Staff scrub out a cleaning robot's waste tank through a round mouth in its top. We need the closure for that mouth.

- The mouth is a bore of 150.4 mm, 8 mm deep, with a ledge at the bottom that leaves 145.4 mm clear. The corner at the ledge has a 0.8 mm radius.
- The seal is a 145 x 3 mm O-ring, which stays on the closure.
- With the tank in the robot, a deck passes 1 mm over the tank's top, so nothing may stand above that top.
- It stays shut when a full tank is turned upside down: 108 mm of water over the mouth, about 19 N.
- It comes out and goes back by hand, with wet fingers and no tool.
- It meets dirty water and floor detergents every day.
- 2,000 a year.

A plug held only by its O-ring needs no thread or clip to trap dirt. It is moulded in PP, which stands up to detergents.

The plug is 149.2 mm across, 0.6 mm clear of the bore all round, and 8 mm high, so it ends flush with the tank. The groove's root is 145 mm, the ring's own bore, so the ring lies unstretched. Between root and bore are 2.7 mm for a 3 mm ring: a squeeze of 0.3 mm, or 10%. The hold is estimated at 35 N against the 19 N of water, to be tested. The groove is 4 mm wide, which leaves the squeezed rubber room. Two slides in the mould form it.

Since nothing may stand proud, the grip lies inside: the lid is a dish with a 2 mm floor, and a bar 2.4 mm thick and 4.5 mm high crosses it, with a loop of cord for a finger to hook. A 0.6 mm chamfer below helps the lid into the bore.

A bare bar, even one as high as the rim, is too little for wet fingers, which can only pinch it. At a friction of about 0.2, the 35 N takes a pinch of 35 / (2 x 0.2) = 88 N at the middle; near the bar's end, where the lid tilts out at 35 x 75 / 135 = 19 N, it still takes nearly 50 N, about all that a weaker hand has. So the bar has two 2 mm holes, 26 and 34 mm from the middle and 2 mm above the floor, for a loop of 1.5 mm polyester cord, 35 mm long. There the lid tilts out at 35 x 75 / 105 = 25 N.

The holes are drilled on a slant of 20 degrees to pass over the rim, with a stop that keeps the drill off the floor. The loop comes out at their low ends, and a knot in each end of the cord holds it behind the bar. The bar is lower than the rim by the cord's 1.5 mm, so a loop that falls across it still lies flush. The loop reaches 65 mm from the middle and the rim begins at 70 mm, so it can't get between the rim and the deck.

The model, in CadQuery, without the cord:

```python
"""Tank lid. A dished plug with a bar that holds a loop of cord, for a finger to pull. Its O-ring holds it with about 35 N, and the deck lies 1 above it."""

import cadquery as cq

DRAFT = 1
TANK_RING = (145, 3)
TANK_RING_SQUEEZE = 0.3
TANK_LID_H = 8
CORD = 1.5
CORD_HOLES = [(26, 0), (34, 0)]
TANK_MOUTH_R = TANK_RING[0] / 2 + TANK_RING[1] - TANK_RING_SQUEEZE

r, root, groove = TANK_MOUTH_R - 0.6, TANK_RING[0] / 2, (TANK_LID_H / 2 - 2, TANK_LID_H / 2 + 2)
lid = (
    cq.Workplane("XZ")
    .polyline([(0, 0), (r - 0.6, 0), (r, 0.6), (r, groove[0]), (root, groove[0] + 0.2), (root, groove[1] - 0.2), (r, groove[1]), (r, TANK_LID_H), (root - 1.8, TANK_LID_H), (root - 2, 2), (0, 2)])
    .close()
    .revolve(360, (0, 0, 0), (0, 1, 0))
)

bar = (
    cq.Workplane("XY", origin=(0, 0, 2))
    .rect(2 * r, 2.4)
    .extrude(TANK_LID_H - CORD - 2, taper=DRAFT)  # the cord may lie across it
    .intersect(cq.Workplane("XY").circle(root - 1).extrude(TANK_LID_H))
)

# the cord's holes, drilled over the rim at 20 degrees; they end short of the floor
cord_holes = (
    cq.Workplane(cq.Plane(origin=(0, 0, 4), xDir=(1, 0, 0), normal=(0, -1, 0.364)))
    .pushPoints(CORD_HOLES)
    .circle(1)
    .extrude(2.5, both=True)
)

result = lid.union(bar).cut(cord_holes)
```
